Each end of a placement machine's base needs a cover, 120 a year, from z = 130 mm above the floor up to the frame's top at 655, and up to 755 over the middle part, where two spines reach out to y = ±230. The frame's end face is the datum, its sides lie at y = ±953.5, and M5 threads stand 18.5 mm in from the end: on the top at y = ±300 and ±760, on the spines at y = ±197 and ±213, and on the sides at z = 290 and 520. The side panels stop 40.5 mm in, a housing stands on the frame's top beyond y = 830, and the cover must leave room for a service door of 360 x 328 mm (y = ±180, from z = 245) and an opening at y = -825 to -600, z = 236 to 485, for a connection box of under 5 kg.

A large light cover that only has to keep hands and dust out is sheet metal: DC01, 1.5 mm, laser-cut, folded and powder coated.

The folds do most of the work. Both sides wrap round the frame's corners for 40 mm, up to 2 mm from the side panels. The top edges fold back over the tubes by the same amount. Nearly two metres of thin sheet become stiff that way, and all twelve M5 screws sit on the returns, so none shows on the face.

The middle rises to the spines and has its own fold, 470 mm wide. The lower folds beside it start 2 mm further out and end at y = 827, which leaves relief at the bends and keeps clear of the housing above.

The door's opening is 2 mm larger than the door all round. The box's opening is cut to size, and the box is welded behind it.

CAD program (build123d, mm):

```python
"""End panel."""

import math
from functools import cache
from build123d import *

Y = Vector(0, 1, 0)
Z = Vector(0, 0, 1)
CLEAR = {2.5: 2.9, 3: 3.4, 4: 4.5, 5: 5.5, 6: 6.6, 8: 9, 10: 11}  # ISO 273, medium
SPOT = {3: 6.5, 4: 8, 5: 10, 6: 11, 8: 15, 10: 18}  # counterbores for ISO 4762 heads


def both(value, about=0):
    return about - value, about + value


def grid(xs, ys, zs):
    """Every point of the given x, y and z values; each is one number or several."""
    xs, ys, zs = ((v if isinstance(v, (tuple, list)) else (v,)) for v in (xs, ys, zs))
    return [Vector(x, y, z) for x in xs for y in ys for z in zs]


END, SIDE = 1035, 955  # half the base's length and width
BASE_LOW, BASE_TOP = 130, 655
PANEL = 1.5
TUBE = 100
SPINE_HIGH = 200
SPINE_TOP = BASE_TOP - TUBE + SPINE_HIGH
SEAM_X, SEAM = 995, 2  # where the side panel meets the end panel's wrapped corner
RISER_HALF, RIM = 235, 40
WRAP_SCREW_Z = (290, 520)
RIM_SCREWS = grid(END - RIM / 2, (300, 760), BASE_TOP)
RISER_SCREWS = grid(END - RIM / 2, (*both(8, -205), *both(8, 205)), SPINE_TOP)
DOOR_HALF, DOOR_Z = 180, (245, 573)
RECESS_Y = (-825, -600)
RECESS_Z = (236, 485)
OPENING_Y = 830


def block(xs, ys, zs, mode=Mode.ADD):
    """A box between two values of x, y and z."""
    with Locations(tuple(sum(pair) / 2 for pair in (xs, ys, zs))):
        Box(*(abs(b - a) for a, b in (xs, ys, zs)), mode=mode)


def facing(point, way):
    return Plane(origin=point, z_dir=way).location


def boss(points, way, d, high, mode=Mode.ADD):
    """Cylinders that stand on the points and rise along way."""
    with Locations(*[facing(p, way) for p in points]):
        Cylinder(d / 2, high, align=(Align.CENTER, Align.CENTER, Align.MIN), mode=mode)


def drill(points, way, d, deep):
    """Holes whose mouths lie at the points and look along way. A tapped hole has its thread's major diameter."""
    boss(points, -way, d, deep, Mode.SUBTRACT)


def clear(points, way, thread, deep, sunk=0):
    """Clearance holes for a screw, counterbored if its head is sunk."""
    drill(points, way, CLEAR[thread], deep)
    if sunk:
        drill(points, way, SPOT[thread], sunk)


def course(points):
    """Lines through (u, v) or (u, v, radius), with a tangent arc at each point that has a radius."""
    edges, last = [], Vector(*points[0][:2])
    for a, b, c in zip(points, points[1:], points[2:]):
        corner, radius = Vector(*b[:2]), b[2] if len(b) > 2 else 0
        back, on = ((Vector(*p[:2]) - corner).normalized() for p in (a, c))
        reach = radius / math.tan(math.radians(back.get_angle(on)) / 2)
        edges.append(Edge.make_line(last, corner + back * reach))
        last = corner + on * reach
        if radius:
            edges.append(Edge.make_tangent_arc(corner + back * reach, -back, last))
    return edges + [Edge.make_line(last, Vector(*points[-1][:2]))]


def upward(face):
    return face if face.normal_at().Z > 0 else -face


def beside(points, gap):
    """The same run of points, gap to its left; radii stay concentric."""
    spots = [Vector(*p[:2]) for p in points]
    lefts = [Z.cross(b - a).normalized() for a, b in zip(spots, spots[1:])]
    out = []
    for k, (point, spot) in enumerate(zip(points, spots)):
        a, b = lefts[max(k - 1, 0)], lefts[min(k, len(lefts) - 1)]
        to = spot + (a + b) * (gap / (1 + a.dot(b)))
        out.append((to.X, to.Y, *(r - math.copysign(gap, a.cross(b).Z * gap) for r in point[2:])))
    return out


def with_bends(points, thick, inside=None):
    """Gives each corner without a radius the brake's: inside, or one thickness, for sheet that lies to the left."""
    out = [points[0]]
    for a, b, c in zip(points, points[1:], points[2:]):
        left = (b[0] - a[0]) * (c[1] - b[1]) - (b[1] - a[1]) * (c[0] - b[0]) > 0
        out.append(b if len(b) > 2 else (*b, (inside or thick) + thick * left))
    return out + [points[-1]]


def bent(points, thick, inside=None):
    """The section of bent sheet: one face runs through the points, the metal lies to their left."""
    near = with_bends(points, thick, inside)
    far = beside(near, thick)
    ends = [Edge.make_line(near[k][:2], far[k][:2]) for k in (0, -1)]
    return upward(Face(Wire(course(near) + course(far) + ends)))


def prism(section, axis, span, mode=Mode.ADD):
    """Extrudes a section along X (drawn in y, z), Y (drawn in x, z) or Z (drawn in x, y) between two values."""
    plane = {"X": Plane.YZ.offset(min(span)), "Y": Plane.XZ.offset(-max(span)), "Z": Plane.XY.offset(min(span))}[axis]
    extrude(plane * section, amount=abs(span[1] - span[0]), dir=plane.z_dir, mode=mode)


def pad(us, vs, radius):
    """A rectangle with round corners between two values each way."""
    (u0, u1), (v0, v1) = sorted(us), sorted(vs)
    wire = Wire(course([((u0 + u1) / 2, v0), (u1, v0, radius), (u1, v1, radius), (u0, v1, radius), (u0, v0, radius), ((u0 + u1) / 2, v0)]))
    return upward(Face(wire))


@cache
def make_end_panel():
    """Outer face on x = 0; it wraps both corners, and rises in the middle to close the spine."""
    with BuildPart() as panel:
        prism(bent([(SEAM_X - END, -SIDE), (0, -SIDE), (0, SIDE), (SEAM_X - END, SIDE)], PANEL), "Z", (BASE_LOW, BASE_TOP))
        prism(bent([(0, BASE_TOP - 10), (0, SPINE_TOP + PANEL), (-RIM, SPINE_TOP + PANEL)], PANEL), "Y", both(RISER_HALF))
        clear([(p.X - END, p.Y, SPINE_TOP + PANEL) for p in RISER_SCREWS], Z, 5, PANEL)
        for side in (-1, 1):
            rim = [side * y for y in (RISER_HALF + 2, OPENING_Y - 3)]
            block((-PANEL, 0), [side * y for y in (RISER_HALF, OPENING_Y - 1)], (BASE_TOP - 4, BASE_TOP), Mode.SUBTRACT)  # bend reliefs
            prism(bent([(0, BASE_TOP - 10), (0, BASE_TOP + PANEL), (-RIM, BASE_TOP + PANEL)], PANEL), "Y", rim)
            clear([(p.X - END, side * p.Y, BASE_TOP + PANEL) for p in RIM_SCREWS], Z, 5, PANEL)
            clear(grid(-RIM / 2, side * SIDE, WRAP_SCREW_Z), Y * side, 5, PANEL)
        prism(pad(both(DOOR_HALF + SEAM), (DOOR_Z[0] - SEAM, DOOR_Z[1] + SEAM), 4), "X", (-PANEL, 0), Mode.SUBTRACT)
        prism(pad(RECESS_Y, RECESS_Z, 3), "X", (-PANEL, 0), Mode.SUBTRACT)
    return panel.part


result = make_end_panel()
```
